We need a handgrip for the lever of a 12 kg welding carriage. People use it in welding gloves, both to push the lever and to carry the machine, so it sees 120 N across its axis. It stands square on a flat steel lever 6.35 mm thick and 24 mm wide, and an M10 cap screw runs through grip and lever into a dome nut. The screw's head is 16 mm across and 10 mm high and mustn't stand out against the palm. Spatter and warm surroundings are normal. 150 a year.

A moulded plastic grip would need a tool for 150 pieces and would mark under spatter, so this one is turned from 6061 and anodised black.

It is 125 mm long and 24 mm in diameter. Over the 30 mm next to the lever it tapers to 18 mm, so its end face sits on the 24 mm wide lever with 3 mm to spare on each side. A 10.5 mm bore takes the screw. At the outer end a recess 17 mm wide and 10 mm deep sinks the head flush.

That leaves 115 mm of grip under the head. With the 6.35 mm lever, 8.6 mm of a 130 mm screw remains for the nut. The outer rim has a 2 mm chamfer for the hand.

The length is set by a gloved palm. A large hand is nearly 100 mm across and a welding glove adds 10 mm or more, so about 25 mm of it would hang off the end of an 85 mm grip while the machine is carried. 125 mm takes the whole palm, with about 15 mm to spare.

CAD program (build123d, mm):

```python
"""Grip."""

from build123d import *

CLEARANCE = {3: 3.4, 4: 4.5, 5: 5.5, 6: 6.6, 8: 8.5, 10: 10.5}
GRIP_D = 24
GRIP_L = 125  # a large hand in a welding glove is about 110 across
GRIP_RECESS = 10
GRIP_RECESS_D = 17
DOWN = (Align.CENTER, Align.CENTER, Align.MAX)
CUT = Mode.SUBTRACT


def outline(plane, corners):
    """A sketch through corners (u, v) or (u, v, radius)."""
    with BuildSketch(plane) as sketch:
        area = sum(a[0] * b[1] - a[1] * b[0] for a, b in zip(corners, corners[1:] + corners[:1]))
        Polygon(*[c[:2] for c in corners][::1 if area > 0 else -1], align=None)
        for u, v, radius in (c for c in corners if len(c) > 2):
            fillet(sketch.vertices().sort_by_distance((u, v, 0))[0], radius)
    return sketch.sketch


def turned(corners, mode=Mode.ADD):
    """Revolves corners (radius, z) about z."""
    revolve(outline(Plane.XZ, corners), Axis.Z, mode=mode)


def drill(places, d, depth, point=False, mouth=0):
    with Locations(*places):
        Cylinder(d / 2, depth, align=DOWN, mode=CUT)
        if mouth:
            Cone(d / 2, d / 2 + mouth, mouth, align=DOWN, mode=CUT)
    if point:
        with Locations(*[p * Pos(0, 0, -depth) for p in places]):
            Cone(0, d / 2, 0.3 * d, align=DOWN, mode=CUT)


GRIP_PROFILE = [(9, 0), (GRIP_D / 2, 30), (GRIP_D / 2, GRIP_L - 2), (GRIP_D / 2 - 2, GRIP_L)]

with BuildPart() as part:
    turned([(0, 0), *GRIP_PROFILE, (0, GRIP_L)])
    drill([Pos(0, 0, GRIP_L)], CLEARANCE[10], GRIP_L)
    drill([Pos(0, 0, GRIP_L)], GRIP_RECESS_D, GRIP_RECESS)

result = part.part
```
